Fitted to the motor of a small robot servo, this pinion drives a steel wheel of 44 teeth, module 0.3, shifted −0.35 and thinned by 0.065 mm, at 7.95 mm centres and 44/9 times the wheel's speed. From the motor's mounting face, the wheel lies at 4.2 to 5.4 mm, the motor's fixed nose ends at 1.2 mm, and the 1.5 mm shaft ends at 3.4 mm, with a flat 0.25 deep over its last 1.4 mm. It runs at 15,800 rpm in grease and passes on 8.5 mN m at stall, in both directions. 100,000 are needed a year, and the motor's bearings must not be loaded when it is fitted.

Nine teeth of module 0.3 have a root only 2.13 mm across. Bored for the 1.5 mm shaft, they would keep 0.3 mm of wall. So the teeth are solid and sit beyond the shaft's end, on a hub that holds the shaft.

The hub is 3.8 mm across with a blind socket 2 mm deep. The shaft's end stops it at the right height, and the flat drives it. A gap of 0.02 mm is filled with adhesive, so nothing is pressed and the motor's bearings carry no force. The hub starts 0.2 mm above the nose and ends 0.4 below the wheel, which overlaps it.

The teeth are 1.8 mm long, so they cover the 1.2 mm wheel with some to spare at each end. A shift of +0.35 limits undercut.

A D-shaped blind socket is awkward to machine this small, but metal injection moulding forms it with the teeth. I use 16MnCr5, case-hardened against wear at motor speed.

The part in OpenSCAD (millimetres):

```openscad
// Motor pinion, teeth up. z = 0 is its hub's open end, 1.4 mm above the motor's mounting face.
// The heights among the constants are the servo's own, in which that face lies at 20.9.

$fn = 96;
eps = 0.01;

pin_lead = 0.15;
pressure_angle = 20;
pinion_depth = 2.3;  // depth and fillet in modules
root_fillet = 0.25;

// motor pinion
m = 0.3;
teeth = 9;
shift = 0.35;
z0 = 24.7;
z1 = 26.5;

gear_break = 0.1;
motor_shaft_d = 1.5;
motor_shaft_top = 24.3;
motor_flat = 0.25;
motor_flat_length = 1.4;
pinion_hub_d = 3.8;
pinion_hub_z = 22.3;
pinion_gap = 0.02;

tip_r = m * (teeth + 2 + 2 * shift) / 2;
root_r = tip_r - m * pinion_depth;
face_width = z1 - z0;
pitch_r = m * teeth / 2;
base_r = pitch_r * cos(pressure_angle);
flank_r = max(base_r, root_r + 0.3 * m);
thickness = m * (PI / 2 + 2 * shift * tan(pressure_angle));

socket = motor_shaft_top - pinion_hub_z;
hub_h = z0 - pinion_hub_z;

function polar(r, angle) = r * [cos(angle), sin(angle)];

function degrees(x) = x * 180 / PI;

// Half the angle that a tooth spans at radius r.
function half(r) =
    let (roll = acos(min(1, base_r / r)))
    degrees(thickness / (2 * pitch_r) + tan(pressure_angle) - tan(roll)) - pressure_angle + roll;

// Points on the arc from a through b to c.
function arc(a, b, c, n = 12) =
    let (
        p = b - a,
        q = c - a,
        centre = a + [q.y * (p * p) - p.y * (q * q), p.x * (q * q) - q.x * (p * p)] / (2 * cross(p, q)),
        u = a - centre,
        v = c - centre,
        start = atan2(u.y, u.x),
        sweep = atan2(cross(u, v), u * v)
    )
    [for (i = [0:n]) centre + polar(norm(u), start + sweep * i / n)];

function flank(side, radii) =
    let (p = [for (r = radii) polar(r, side * half(r))])
    arc(p[0], p[1], p[2]);

// Involute spur teeth, the first on +x. The roots are filleted, to clear the wheel's broad tips.
module teeth_plan() {
    foot = half(flank_r);
    mid_r = (flank_r + tip_r) / 2;
    tooth = concat(
        [polar(root_r, -foot)],
        flank(-1, [flank_r, mid_r, tip_r]),
        [for (k = [-0.5, 0, 0.5]) polar(tip_r, k * half(tip_r))],
        flank(1, [tip_r, mid_r, flank_r]),
        [polar(root_r, foot)]
    );

    offset(r = -root_fillet * m)
        offset(delta = root_fillet * m)
            polygon([
                for (k = [0:teeth - 1], p = tooth)
                    let (a = k * 360 / teeth)
                    [p.x * cos(a) - p.y * sin(a), p.x * sin(a) + p.y * cos(a)]
            ]);
}

// The socket for the motor's shaft, with its flat and chamfer, and a chamfered mouth at z = 0.
module motor_shaft_socket() {
    r = (motor_shaft_d + pinion_gap) / 2;
    flat_length = motor_flat_length - 5 * pinion_gap;

    difference() {
        rotate_extrude()
            polygon([
                [0, -eps],
                [r + pin_lead + eps, -eps],
                [r, pin_lead],
                [r, socket - gear_break],
                [r - gear_break, socket],
                [0, socket]
            ]);
        translate([r - motor_flat, -r, socket - flat_length])
            cube([2 * motor_flat, 2 * r, flat_length + eps]);
    }
}

difference() {
    union() {
        cylinder(d = pinion_hub_d, h = hub_h);
        translate([0, 0, hub_h - eps])
            linear_extrude(face_width + eps)
                teeth_plan();
    }
    motor_shaft_socket();
}
```
